- Roof of a quadcopter body and seat for its 0.7 kg battery, which presses down with 54 N in a hard climb. A 20 mm strap holds it.
- Origin at body centre, x right, y to the tail.
- It rests on 5 mm posts with M3 threads at (±15.25, ±29), (±15.25, -54.5) and (±11.25, 83.5).
- Two upright 2 mm plates, centred on x = ±11, end in tabs 6.5 mm long and 2 mm high at y = -44.2 and -66.5. Nothing may stand proud under the battery there.
- The camera lens, tilted fully up, is at y = -85. The roof must stay behind it.
- The battery lead passes down near the centre line, behind the boards. A 7 mm aerial leaves at the tail.
- A 2 mm hex key must reach screws at (±10, 65.7) below.
- Bare wires may touch it. Light, low cost, 2,000 a year.

Eight posts share the 54 N, so a 2 mm plate is enough, and its thickness matches the tabs, which end flush. Phenolic laminate insulates and is cheap. It is routed from below, where the tabs enter, with a 1.5 mm cutter.

Strap slots 37.5 mm long and 2.4 wide lie at x = ±17.75, so a 20 mm strap can shift with the battery. The body is 43 mm wide at the waist to leave 2.5 mm of laminate outside them. Nose and tail narrow to 29.5 mm, with round ears for the front posts.

Two long windows down the middle save mass. Crossed webs of about 2 mm brace them, and the rear one passes the battery lead. Slim slots flank its tail end; each widens to a 2.8 mm eye at y = 65.7, which admits the hex key.

The nose stops at y = -78, 7 mm behind the raised lens. A tail notch 7 mm wide takes the aerial. Tab slots have 0.1 mm of play and relieved corners.

The part in FreeCAD (millimetres):

```python
"""Top plate."""

import FreeCAD as App
import Part
from FreeCAD import Vector
from math import radians, sin, tan

PLATE_T = 2
CROSS = 20
M3_CLEAR = 3.2
POST_X, MIDDLE_POST_Y, NOSE_POST_Y = 15.25, 29, -54.5
TAIL_POST_X, TAIL_POST_Y = 11.25, 83.5
NARROW, WAIST, FLARE_END, FLARE_ANGLE, FLARE_R = 29.5, 43, 44.5, 15, 15
TAIL_Y, TAIL_DROP, TAIL_R = 87.5, 1.2, 4.5
NOTCH_W, NOTCH_DEPTH, NOTCH_R = 7, 15, 0.6
TAIL_SLOT_X, TAIL_SLOT_Y, TAIL_SLOT = 5.7, 83.2, (5.4, 2.2)
EAR_R, EAR_BLEND = 3.1, 1.5
CORNER_R, SMALL_R, TIP_R = 3, 2, 1  # corners that have no size of their own
HIP_Y, WAIST_Y = 15.5, 8
HORN_Y, HORN_X, HORN_RAKE, RECESS_Y, RECESS_X = -78, (13, 11.5), 3, -71, 6
SLIM_SLOT_X, SLIM_SLOT_Y, SLIM_SLOT, SLIM_EYE = 10.3, 63.3, (25.5, 2), 2.8
STRAP_SLOT_X, STRAP_SLOT = 17.75, (37.5, 2.4)
WINDOW_X, WINDOW_R = 9.2, 0.9
MID_WEB, MID_WEB_ANGLE, MID_WINDOW_Y = 2, 27.5, 18.5
FRONT_WINDOW_X, FRONT_WINDOW_Y, FRONT_WINDOW_R = 7.6, -26, 2
REAR_WEB, REAR_WEB_ANGLE, REAR_WEB_Y, REAR_WINDOW_Y = 1.7, 40, 37, 25
KITE_Y, KITE_X, KITE_ANGLE, KITE_R = 65.2, 2.1, 15.5, 1.6
VTX_Y = 55.7
VTX_SQUARE = 20
CAGE_X = (CROSS + PLATE_T) / 2
TAB_YS = (-44.2, -66.5)
TAB_L = 6.5
TAB_PLAY = 0.1
RELIEF = 1.6  # corner reliefs wide enough for a 1.5 cutter

Z = Vector(0, 0, 1)


def pair(x, y):
    return [(x, y), (-x, y)]


REAR_POSTS, FRONT_POSTS = pair(POST_X, MIDDLE_POST_Y), pair(POST_X, -MIDDLE_POST_Y)
SHORT_POSTS = REAR_POSTS + FRONT_POSTS
LONG_POSTS = pair(POST_X, NOSE_POST_Y) + pair(TAIL_POST_X, TAIL_POST_Y)


def slope(angle):
    return tan(radians(angle))


def flipped(corners):
    """The same corners on the other side of the x axis, in running order."""
    return [(x, -y, r) for x, y, r in reversed(corners)]


def both_sides(half):
    """A whole outline from its right half."""
    return half + [(-x, y, r) for x, y, r in reversed(half) if x]


def outline(corners):
    """A plate-thick solid through corners (x, y, radius)."""
    points = [Vector(x, y, 0) for x, y, r in corners]
    bends = []  # start, middle and end of each corner's arc
    for i, p in enumerate(points):
        r = corners[i][2]
        if not r:
            bends.append((p, p, p))
            continue
        u = (points[i - 1] - p).normalize()
        v = (points[(i + 1) % len(points)] - p).normalize()
        half_angle = u.getAngle(v) / 2
        reach = r / tan(half_angle)
        middle = p + (u + v).normalize() * (r / sin(half_angle) - r)
        bends.append((p + u * reach, middle, p + v * reach))
    edges = []
    for i, (start, middle, end) in enumerate(bends):
        edges.append(Part.LineSegment(bends[i - 1][2], start).toShape())
        if corners[i][2]:
            edges.append(Part.Arc(start, middle, end).toShape())
    return Part.Face(Part.Wire(edges)).extrude(Z * PLATE_T)


def slot(x, y, length, width, angle=0):
    """A plate-thick slot with round ends, centred on x, y."""
    a, r = (length - width) / 2, width / 2
    wire = Part.Wire([
        Part.LineSegment(Vector(-a, -r, 0), Vector(a, -r, 0)).toShape(),
        Part.Arc(Vector(a, -r, 0), Vector(a + r, 0, 0), Vector(a, r, 0)).toShape(),
        Part.LineSegment(Vector(a, r, 0), Vector(-a, r, 0)).toShape(),
        Part.Arc(Vector(-a, r, 0), Vector(-a - r, 0, 0), Vector(-a, -r, 0)).toShape(),
    ])
    solid = Part.Face(wire).extrude(Z * PLATE_T)
    solid.rotate(Vector(0, 0, 0), Z, angle)
    solid.translate(Vector(x, y, 0))
    return solid


def disc(x, y, radius):
    return Part.makeCylinder(radius, PLATE_T, Vector(x, y, 0))


def upright(shape):
    """The edges that run through the plate's thickness."""
    return [e for e in shape.Edges if e.BoundBox.ZLength > PLATE_T / 2]


def body_edge(y):
    """Half the body's width on its flare."""
    return NARROW / 2 + (FLARE_END - abs(y)) * slope(FLARE_ANGLE)


def deck(side, nose):
    """A full-length plate's blank, with the nose standoffs' ears, the antenna notch and its tie slots."""
    notch_y = TAIL_Y - NOTCH_DEPTH + NOTCH_W / 2
    tail = [(NOTCH_W / 2, notch_y, 0), (NOTCH_W / 2, TAIL_Y, NOTCH_R), (NARROW / 2, TAIL_Y - TAIL_DROP, TAIL_R)]
    flare = [(NARROW / 2, FLARE_END, FLARE_R), *side]
    blank = outline(both_sides(tail + flare + flipped(flare) + nose))
    for x, y in pair(POST_X, NOSE_POST_Y):
        ear = disc(x, y, EAR_R)
        if x > 0:
            ear.rotate(Vector(x, y, 0), Z, 180)  # keeps the seam inside the body
        blank = blank.fuse(ear)
    blank = blank.removeSplitter()
    roots = [
        e for e in upright(blank)
        if abs(abs(e.CenterOfMass.x) - NARROW / 2) < 0.01 and abs(e.CenterOfMass.y - NOSE_POST_Y) < EAR_R
    ]
    blank = blank.makeFillet(EAR_BLEND, roots)
    blank = blank.cut(disc(0, notch_y, NOTCH_W / 2))
    for x, y in pair(TAIL_SLOT_X, TAIL_SLOT_Y):
        blank = blank.cut(slot(x, y, *TAIL_SLOT, angle=90))
    return blank


def tab_slots():
    """Slots for the camera plates' tabs, relieved sideways at both ends for the cutter."""
    width, length = PLATE_T + TAB_PLAY, TAB_L + TAB_PLAY - RELIEF
    slots = []
    for x, y in [place for tab_y in TAB_YS for place in pair(CAGE_X, tab_y)]:
        slots.append(Part.makeBox(width, length, PLATE_T, Vector(x - width / 2, y - length / 2, 0)))
        for end in (-1, 1):
            slots.append(slot(x, y + end * length / 2, PLATE_T + RELIEF, RELIEF))
    return slots


def truss(half, y, web, angle, radius):
    """The four openings that two crossed webs, meeting at y, leave of a window."""
    window = outline(both_sides(half))
    length = 2 * window.BoundBox.DiagonalLength
    openings = window
    for side in (1, -1):
        bar = Part.makeBox(web, length, PLATE_T, Vector(-web / 2, y - length / 2, 0))
        bar.rotate(Vector(0, y, 0), Z, side * angle)
        openings = openings.cut(bar)
    old = [e.CenterOfMass for e in upright(window)]
    rounded = []
    for opening in openings.Solids:
        corners = [e for e in upright(opening) if all((e.CenterOfMass - c).Length > 0.01 for c in old)]
        rounded.append(opening.makeFillet(radius, corners))
    return rounded


side = [(body_edge(HIP_Y), HIP_Y, FLARE_R), (WAIST / 2, WAIST_Y, FLARE_R)]
nose = [(NARROW / 2, HORN_Y + HORN_RAKE, CORNER_R), *[(x, HORN_Y, TIP_R) for x in HORN_X], (RECESS_X, RECESS_Y, SMALL_R)]
kite_knee = KITE_Y - (WINDOW_X - KITE_X) / slope(KITE_ANGLE)
rear = [(KITE_X, KITE_Y, KITE_R), (WINDOW_X, kite_knee, FLARE_R), (WINDOW_X, REAR_WINDOW_Y, 0)]
step = -(WINDOW_X + FRONT_WINDOW_X) / 2 / slope(MID_WEB_ANGLE)  # the window narrows under a web
middle = [(WINDOW_X, MID_WINDOW_Y, 0), (WINDOW_X, step, 0), (FRONT_WINDOW_X, step, 0), (FRONT_WINDOW_X, FRONT_WINDOW_Y, FRONT_WINDOW_R)]

plate = deck(side, nose)
cutters = truss(rear, REAR_WEB_Y, REAR_WEB, REAR_WEB_ANGLE, WINDOW_R)
cutters += truss(middle, 0, MID_WEB, MID_WEB_ANGLE, WINDOW_R)
cutters += tab_slots()
# battery strap slots
cutters += [slot(x, y, *STRAP_SLOT, angle=90) for x, y in pair(STRAP_SLOT_X, 0)]
cutters += [slot(x, y, *SLIM_SLOT, angle=90) for x, y in pair(SLIM_SLOT_X, SLIM_SLOT_Y)]
# a key reaches the video transmitter's screws through these eyes
cutters += [disc(x, y, SLIM_EYE / 2) for x, y in pair(SLIM_SLOT_X, VTX_Y + VTX_SQUARE / 2)]
cutters += [disc(x, y, M3_CLEAR / 2) for x, y in SHORT_POSTS + LONG_POSTS]
for cutter in cutters:
    plate = plate.cut(cutter)

result = plate.removeSplitter()
Part.show(result)
```
